A motorcycle disc lock carries its alarm on a flat deck behind a tower. This part closes it in. Datum: tower axis at deck level, x rearward, z up.

- Meets the body flush: 28 mm wide, tower's back at x = 12.9 (12.5 at the top, z = 36), 5.5 mm round where tower meets deck, rear edge at x = 75.9.
- Tower ribs reach x = 14.2 and y = ±12.1 and locate it.
- M2.5 screws rise 6.5 mm above the deck at (26.5, ±14) and (69, ±7.2). The body has 14.4 mm round bosses at (26.5, ±10.3).
- A 2.5 mm stud points rearward to x = 18.2, at z = 12.8 locked and 24.8 open. It must hold the cover down only when locked.
- Above z = 7.6 the alarm starts at x = 15.1. It is 21.8 mm wide (23.8 mm at its lid screws, from x = 38 to 43.4) and 23.6 mm high and ends at x = 62.5; on the centre line a 7 mm wide ear with its screw runs on to x = 70, up to z = 8.
- Prying pulls each side screw with about 600 N.
- A foam gasket let into the deck, 26.2 mm wide from x = 19.1 to 74.9, stands 0.5 mm proud for the rim to squeeze.
- Rain and spray; 100,000 a year.

Flush outside faces, inner bosses and 100,000 a year point to a zinc die casting, powder coated. The side walls are about 1.5 mm at the rim and thicken upward with the draft.

The stud does the locking. A catch hangs from the roof between tower and alarm, with an upright slot 3.15 mm wide and 15.8 mm tall round the stud. The slot ends 0.9 mm below the locked stud, so the cover can rise no further, and the alarm behind the catch keeps it from sliding back. With the stud 12 mm higher, the cover lifts clear and slides off. The slot needs a slide in the die. The 2.65 mm ledge below it is the weak spot against a lever.

The screw bosses run up to the roof, so the core draws straight. The side pair sits in domes that continue the body's bosses. Threads are tapped 7.5 mm deep; 600 N over 6.5 mm of engaged thread is about 12 MPa in shear.

The part in FreeCAD (millimetres):

```python
"""Cover. The origin lies on the tower's axis, 23 mm below the deck; the parting is the body's."""

from math import cos, radians, sin, tan

import FreeCAD as App
import Part
from FreeCAD import Vector

LENGTH, WIDTH, HEIGHT, EDGE_R = 90, 28, 59, 1.2
REAR = LENGTH - WIDTH / 2
RIDGE, KNEE, CREASE_R = (41, HEIGHT), (64.5, 48), 3
DECK, SEAM_X, SEAM_R, SEAM_GAP = 23, 12.5, 5.5, 0.3
BOSS_X, BOSS_Y, BOSS_R, DOME_Z = 26.5, 10.3, 7.3, 35.2
PARTING, DRAFT, CORE_DRAFT, WALL = 15.5, 0.6, 1, 1.6
CATCH_Z, CATCH_T, CATCH_W, CATCH_PLAY = 31, 2.3, 9.5, 0.4
SIDE_SCREWS = [(BOSS_X, side * 14) for side in (-1, 1)]
REAR_SCREWS = [(69, side * 7.2) for side in (-1, 1)]
COVER_SCREWS = SIDE_SCREWS + REAR_SCREWS
SCREW_D = 2.5
THREAD_PITCH = 0.45
TAP_DRILL, TAP_DEPTH, DRILL_DEPTH, DRILL_POINT = SCREW_D - THREAD_PITCH, 7.5, 8.2, 0.6
CODE = (0, 2, 1, 3, 1, 2, 0)
DISC_T = 1
GUARD_T = 2
END_PLAY = 0.3
SPACER_H = 0.4
PITCH = DISC_T + SPACER_H
CARRIER_FLOOR = 2.3
FACE_T = 1.5
CARRIER_H = CARRIER_FLOOR + len(CODE) * PITCH + GUARD_T - END_PLAY
CARRIER_Z = HEIGHT - FACE_T - END_PLAY - CARRIER_H
STROKE, OVERTRAVEL = 12, 0.5
SEAT_H = 11
BARREL_Z = CARRIER_Z - SEAT_H
STUD_D = 2.5
STUD_UP = 3.4
STUD_Z = BARREL_Z + STUD_UP


def lean(height, angle=DRAFT):
    return height * tan(radians(angle))


def nearest(shape, x, z):
    return min(shape.Edges, key=lambda e: (e.CenterOfMass - Vector(x, 0, z)).Length)


def drafted_block(x, z, width, angle):
    """A long block from x and z on, whose sides lean inwards."""
    low, high = width / 2, width / 2 - lean(HEIGHT, angle)
    section = Part.makePolygon([
        Vector(x, -low, z),
        Vector(x, low, z),
        Vector(x, high, z + HEIGHT),
        Vector(x, -high, z + HEIGHT),
        Vector(x, -low, z),
    ])
    return Part.Face(section).extrude(Vector(LENGTH, 0, 0))


def rounded_rect(x, y, z, length, width, radius):
    arcs = []
    for i, (sx, sy) in enumerate([(1, 1), (-1, 1), (-1, -1), (1, -1)]):
        center = Vector(x + sx * (length / 2 - radius), y + sy * (width / 2 - radius), z)
        angles = [radians(90 * i + a) for a in (0, 45, 90)]
        arcs.append(Part.Arc(*[center + Vector(radius * cos(a), radius * sin(a), 0) for a in angles]))
    edges = []
    for i, arc in enumerate(arcs):
        edges.append(arc.toShape())
        edges.append(Part.LineSegment(arc.EndPoint, arcs[(i + 1) % 4].StartPoint).toShape())
    return Part.Wire(edges)


def hanging_post(x, y, length, width, radius, foot, angle):
    """A rounded post that narrows from HEIGHT down to its foot."""
    inset = lean(HEIGHT - foot, angle)
    top = rounded_rect(x, y, HEIGHT, length, width, radius)
    bottom = rounded_rect(x, y, foot, length - 2 * inset, width - 2 * inset, radius - inset)
    return Part.makeLoft([top, bottom], True, True)


def side_view(inset=0):
    """The side view above the parting, as a prism across the width."""
    start = Vector(REAR, 0, PARTING)
    foot = Vector(REAR - lean(DECK - PARTING), 0, DECK)
    knee = Vector(KNEE[0], 0, KNEE[1])
    # the arc leaves the rear line tangentially
    chord = knee - foot
    toward = (foot - start).normalize() + chord / chord.Length
    middle = foot + toward * (chord.Length ** 2 / (2 * toward.dot(chord)))
    outline = [Part.LineSegment(start, foot).toShape(), Part.Arc(foot, middle, knee).toShape()]
    outline += Part.makePolygon([
        knee,
        Vector(RIDGE[0], 0, RIDGE[1]),
        Vector(-WIDTH, 0, HEIGHT),
        Vector(-WIDTH, 0, PARTING),
        start,
    ]).Edges
    face = Part.Face(Part.Wire(outline))
    if inset:
        face = face.makeOffset2D(-inset)
    side = face.translated(Vector(0, -WIDTH, 0)).extrude(Vector(0, 2 * WIDTH, 0))
    return side.makeFillet(CREASE_R - inset, [nearest(side, *RIDGE), nearest(side, *KNEE)])


def outer_form():
    """The grain of the skin is the powder coat's."""
    # the side view, cut from a plan that narrows away from the parting
    form = drafted_block(0, PARTING, WIDTH, DRAFT).common(side_view())
    form = form.makeFillet(EDGE_R, [
        e for e in form.Edges
        if abs(e.CenterOfMass.y) > 1 and e.CenterOfMass.z > PARTING + 0.01 and e.CenterOfMass.x > 1
    ])

    top = DOME_Z - PARTING
    dome_r = BOSS_R - 0.2
    center = Vector(BOSS_R - lean(top) - dome_r * tan(radians(45 - DRAFT / 2)), 0, top - dome_r)
    angles = [radians(a) for a in (DRAFT, 45 + DRAFT / 2, 90)]
    dome = Part.Arc(*[center + Vector(dome_r * cos(a), 0, dome_r * sin(a)) for a in angles])
    half = [dome.toShape()]
    half += Part.makePolygon([
        dome.EndPoint,
        Vector(0, 0, top),
        Vector(0, 0, 0),
        Vector(BOSS_R, 0, 0),
        dome.StartPoint,
    ]).Edges
    boss = Part.Face(Part.Wire(half)).revolve(Vector(0, 0, 0), Vector(0, 0, 1), 360)
    for y in (-BOSS_Y, BOSS_Y):
        form = form.fuse(boss.translated(Vector(BOSS_X, y, PARTING)))
    return form.removeSplitter()


def hood(gap=0, radius=SEAM_R):
    """All that lies behind and above the seam."""
    foot = (SEAM_X + gap + lean(HEIGHT - DECK), DECK)
    points = [foot, (2 * LENGTH, DECK), (2 * LENGTH, 2 * HEIGHT), (SEAM_X + gap - lean(HEIGHT), 2 * HEIGHT), foot]
    outline = Part.makePolygon([Vector(x, -2 * WIDTH, z) for x, z in points])
    block = Part.Face(outline).extrude(Vector(0, 4 * WIDTH, 0))
    return block.makeFillet(radius, [nearest(block, *foot)])


def catch_slot():
    # the room that the stud sweeps
    middle = Vector(SEAM_X, 0, STUD_Z + (STROKE - OVERTRAVEL) / 2)
    r = (STUD_D + 0.25 + CATCH_PLAY) / 2
    h = (STROKE + OVERTRAVEL + STUD_D + 2 * CATCH_PLAY) / 2 - r
    upper = Part.Arc(middle + Vector(0, r, h), middle + Vector(0, 0, h + r), middle + Vector(0, -r, h))
    lower = Part.Arc(middle + Vector(0, -r, -h), middle + Vector(0, 0, -h - r), middle + Vector(0, r, -h))
    outline = Part.Wire([
        upper.toShape(),
        Part.LineSegment(middle + Vector(0, -r, h), middle + Vector(0, -r, -h)).toShape(),
        lower.toShape(),
        Part.LineSegment(middle + Vector(0, r, -h), middle + Vector(0, r, h)).toShape(),
    ])
    return Part.Face(outline).extrude(Vector(CATCH_T + 0.5, 0, 0))


def tapped_hole():
    # M2.5, blind, up from z = 0
    points = [(0, 0), (0, DRILL_DEPTH + DRILL_POINT), (TAP_DRILL / 2, DRILL_DEPTH), (TAP_DRILL / 2, TAP_DEPTH),
              (SCREW_D / 2, TAP_DEPTH), (SCREW_D / 2, 0), (0, 0)]
    half = Part.Face(Part.makePolygon([Vector(x, 0, z) for x, z in points]))
    return half.revolve(Vector(0, 0, 0), Vector(0, 0, 1), 360)


def cover_room():
    # the cover's inside; its four screw bosses run up to the roof
    room = drafted_block(SEAM_X - 2, DECK, WIDTH - 2 * WALL, CORE_DRAFT).common(side_view(WALL))
    room = room.makeFillet(0.8, [
        e for e in room.Edges
        if abs(e.CenterOfMass.y) > 1 and e.CenterOfMass.z > DECK + 0.01 and e.CenterOfMass.x > SEAM_X
    ])
    for x, y in SIDE_SCREWS:
        boss = Part.makeCone(2.6, 2.6 + lean(HEIGHT - DECK), HEIGHT - DECK, Vector(x, y, DECK))
        room = room.cut(boss)

    x, y = REAR_SCREWS[1]
    for boss_y in (y + 5, -y - 5):
        room = room.cut(hanging_post(x + 5, boss_y, 16.8, 16.8, 3.4, DECK - 1, CORE_DRAFT))
    # the catch, which hangs from the roof behind the tower
    catch = hanging_post(SEAM_X, 0, 2 * (CATCH_T + lean(HEIGHT - CATCH_Z)), CATCH_W, 1, CATCH_Z, DRAFT)
    return room.cut(catch)


cover = outer_form().common(hood(SEAM_GAP))
cover = cover.cut(cover_room())
cover = cover.cut(catch_slot())  # locked, the stud holds the catch down; open, the cover lifts and slides back off the stud
for x, y in COVER_SCREWS:
    cover = cover.cut(tapped_hole().translated(Vector(x, y, DECK)))

result = cover.removeSplitter()
Part.show(result)
```
